Background: a gripper's jaw swings 91° on this shaft, and the shaft must turn with it.

Heights are from the housing's mounting face.
- Two aluminium cheeks, from 0 to 14 and from 36 to 50 mm, have 6 mm bores in line. The lower bore narrows to 5.8 mm at 2 mm and ends on a floor at 1.5 mm with a 3.5 mm hole through it.
- The 21.9 mm thick jaw sits between them. Its M4 set screw presses on the shaft at 25 mm and must stop it from turning and from rising.
- A fitter drops the shaft in from above, then turns it from below until it faces the set screw.
- A switch cam with a 6 mm bore, chamfered 0.3 mm, clamps on top, from 53.5 mm upward.
- The jaw loads the shaft with up to 2.7 kN.

Quantity: 1,200 a year, running in grease.

A set screw on a round shaft slips and raises a burr that jams in the bore. So the shaft has a cross groove at the screw's height, 4.2 mm wide, with a flat floor 2.4 mm from the axis. The floor stops the shaft from turning, and the groove's walls stop it from rising.

A 1 mm screwdriver slot in the lower end lies square to the flat, so it shows the flat's direction from below, to within half a turn. The length of 56.5 mm brings the top 8 mm out of the housing, which gives the cam about 3.6 mm to grip between its own chamfer and the shaft's. The 0.6 mm chamfer at the lower end clears the narrow foot of the bore: 0.5 mm up, the shaft is 5.76 mm wide.

At 5.96 mm, two shear planes share 2.7 kN at about 48 MPa. Wear matters more, so the material is 100Cr6. The ends are turned on bright bar, groove and slot are milled, and the shaft is hardened to 60 HRC and ground centreless.

The model, in build123d:

```python
"""Pivot shaft: z = 0 is its lower end, drawn 1.55 mm above the housing's mounting face."""

from build123d import *

THICK = 50
AXIS_Z = THICK / 2
FORK_GAP = 22
PIVOT_FLOOR = 1.5
JAW_W = 21.9
SHAFT_D, SHAFT_L, SHAFT_EDGE = 5.96, 56.5, 0.6
SHAFT_Z = PIVOT_FLOOR + (FORK_GAP - JAW_W) / 2
SHAFT_SLOT_W, SHAFT_SLOT_DEEP = 1, 1  # square to the flat
FLAT_R = 2.4
FLAT_W = 4.2
UP = (Align.CENTER, Align.CENTER, Align.MIN)

with BuildPart() as shaft:
    Cylinder(SHAFT_D / 2, SHAFT_L, align=UP)
    chamfer(shaft.edges().filter_by(GeomType.CIRCLE), SHAFT_EDGE)
    # Cross groove: the jaw's set screw bears on its flat floor
    with Locations((0, FLAT_R, AXIS_Z - SHAFT_Z)):
        Box(SHAFT_D, SHAFT_D, FLAT_W, align=(Align.CENTER, Align.MIN, Align.CENTER), mode=Mode.SUBTRACT)
    Box(SHAFT_SLOT_W, SHAFT_D, SHAFT_SLOT_DEEP, align=UP, mode=Mode.SUBTRACT)

result = shaft.part
```
